A calf pad lies on two slotted rails and can be set along the shin. This part, one on each rail, connects the pad to the rail and locks the setting.

Datum: the rail's upper outer edge, with y outward, z up, and x along the rail from the middle of the part.

1. The rail is 12 mm square, with a 6.5 mm slot through it sideways, centred at z = −6.
2. Two M6 screws at x = ±20 pass through the slot from outside into a threaded strip. The strip lies against the rail's inner face and reaches to y = −18.
3. The pad's flat underside is at z = 4. It has M4 threads at x = ±20, y = −29.
4. A strap, 28 mm wide, passes with its near edge at x = −51, and the pad ends at x = 42.
5. A strap pull lifts the pad with 58 N at each part.
6. The setting is changed with a key, indoors. Twenty a year.

The part has to touch the rail's top and its outer face, so it is an angle. The top plate is 4 mm thick, which fills the space between rail and pad, and the pad's weight goes straight down into the rail. The plate reaches inward to y = −35, past the threaded strip, to the pad's two screws. Those are countersunk from below, so their heads stay flush.

The outer leg is 3 mm thick and 13 mm deep, just more than the rail's side. Two 6.6 mm holes take the clamp screws. Lifting by the strap bends this leg: 58 N × 29 mm = 1.7 N m, over 100 mm³ at the holes, gives 17 MPa.

A length of 80 mm fits between strap and pad end and keeps the pad square to the rail.

It is milled from 6061-T6 bar, which gives a sharper inside corner than bent sheet, so it seats on the rail's edge.

The part in CadQuery (millimetres):

```python
"""Slide block. Its inside corner, the origin, lies on the rail's upper outer edge."""

import cadquery as cq

CLEAR = {2: 2.4, 3: 3.4, 4: 4.5, 5: 5.5, 6: 6.6, 8: 8.2}
COUNTERSINK = {4: 9, 5: 11.2}  # ISO 10642
CALF_RAIL = 12
SLIDE_L = 80
SLIDE_W = 38
SLIDE_H = 17
SLIDE_LEG = 3
SLIDE_TOP = 4
SLIDE_CLAMPS, SLIDE_FIXINGS, SLIDE_REACH = (-20, 20), (-20, 20), 29  # fixings to the pad
PX = (1, 0, 0)
PY = (0, 1, 0)
NZ = (0, 0, -1)


def facing(point, way):
    """A workplane on a face that looks along way."""
    return cq.Plane(origin=point, xDir=PX, normal=way)


SLIDE_HOLES = [(u, 0) for u in SLIDE_FIXINGS]
SLIDE_CLAMP_HOLES = [(u, 0) for u in SLIDE_CLAMPS]

slide = (
    cq.Workplane("YZ")
    .polyline(
        [
            (0, 0),
            (SLIDE_LEG - SLIDE_W, 0),
            (SLIDE_LEG - SLIDE_W, SLIDE_TOP),
            (SLIDE_LEG, SLIDE_TOP),
            (SLIDE_LEG, SLIDE_TOP - SLIDE_H),
            (0, SLIDE_TOP - SLIDE_H),
        ]
    )
    .close()
    .extrude(SLIDE_L / 2, both=True)
    .copyWorkplane(cq.Workplane(facing((0, SLIDE_LEG, -CALF_RAIL / 2), PY)))
    .pushPoints(SLIDE_CLAMP_HOLES)
    .hole(CLEAR[6])
    .copyWorkplane(cq.Workplane(facing((0, -SLIDE_REACH, 0), NZ)))
    .pushPoints(SLIDE_HOLES)
    .cskHole(CLEAR[4], COUNTERSINK[4], 90)
)

result = slide
```
